A telescopic arm doubles its stroke with a toothed belt, one run of which must be held still beside the arm. Design the piece that holds it. Datum: the middle of the held stretch, on the belt's smooth back; x across the belt, y out of its toothed side, z along it; mm.

- The belt is 30 wide. A toothed clamp plate, 52 across and 50 along, presses it from the toothed side with four M4 screws at x ±21, z ±15.
- The fixed support is a vertical plate with its face at x 8, for y below −37. It has M8 threads at y −82 and −107, z ±15.
- The arm slides past with its side at x 30.
- Pull: up to 725 N along z, either way, many times a minute.
- Needed: 300 a year.

The belt lies 37 mm away from the support's edge and at right angles to its face, so the part is a T. A bar 52 × 12 mm backs the belt, and a 12 mm stem runs back along the support. Both are 50 mm high, the length of the clamp. I mill it from one 6061 block, since a joint in the corner would see every reversal.

The bar ends at x 26 and so clears the moving arm by 4 mm. It is thick enough for M4 threads right through. The inner corners have a 6 mm radius, which suits the cutter and the changing load.

The stem stands on edge to the pull, where it is stiffest. At the first pair of M8 holes the moment is 725 × 82 = 59 N·m and the stress 20 MPa, low for aluminium under alternating load. The four M8 screws see about 1 kN each sideways, which their clamping friction holds.

The part in CadQuery (millimetres):

```python
"""Belt anchor. Holds the front run of the doubling belt to the slide."""

import math
import cadquery as cq

CLEAR = {3: 3.4, 4: 4.5, 5: 5.5, 6: 6.6, 8: 9, 10: 11, 16: 17.5, 20: 22}

LIGHT_BELT_PITCH, LIGHT_BELT_W, LIGHT_BELT_BACK = 5, 30, 1.17  # HTD 5M
CROSSWISE_PULLEY_TEETH = 40
RETURN_IDLER_EDGE = 15
STAGE_W = 60
BLOCK_PLATE_W = 64
HOUSING_T = 20
RUN_Y = CROSSWISE_PULLEY_TEETH * LIGHT_BELT_PITCH / (2 * math.pi)  # pitch line of a run from the idlers' axes
LIGHT_CLAMP, LIGHT_CLAMP_HOLES = (50, 52, 8), (30, 42)
DOUBLING_X = -STAGE_W / 2 - RETURN_IDLER_EDGE - LIGHT_BELT_W / 2
ANCHOR_T = 12
ANCHOR_REACH = -150

half, wall, end = LIGHT_CLAMP[1] / 2, -BLOCK_PLATE_W / 2 - HOUSING_T - DOUBLING_X, ANCHOR_REACH + RUN_Y + LIGHT_BELT_BACK

# T-shaped profile, rounded where the web meets the clamping plate
anchor = (
    cq.Workplane("XY")
    .polyline([
        (-half, 0), (-half, -ANCHOR_T), (wall - ANCHOR_T, -ANCHOR_T), (wall - ANCHOR_T, end),
        (wall, end), (wall, -ANCHOR_T), (half, -ANCHOR_T), (half, 0),
    ])
    .close()
    .extrude(LIGHT_CLAMP[0] / 2, both=True)
    .edges("|Z")
    .edges(cq.selectors.BoxSelector((wall - ANCHOR_T - 1, -ANCHOR_T - 1, -1), (wall + 1, -ANCHOR_T + 1, 1)))
    .fillet(6)
)

# Clearance holes for the M8 screws to the slide
screw_ys = [y + RUN_Y + LIGHT_BELT_BACK for y in (-140, -115)]
anchor = anchor.cut(
    cq.Workplane("YZ")
    .workplane(offset=wall - ANCHOR_T)
    .pushPoints([(y, z) for y in screw_ys for z in (-15, 15)])
    .circle(CLEAR[8] / 2)
    .extrude(ANCHOR_T)
)

# Tapped M4 holes for the belt clamp
anchor = anchor.cut(
    cq.Workplane("XZ")
    .rarray(LIGHT_CLAMP_HOLES[1], LIGHT_CLAMP_HOLES[0], 2, 2)
    .circle(4 / 2)
    .extrude(ANCHOR_T)
)

result = anchor
```
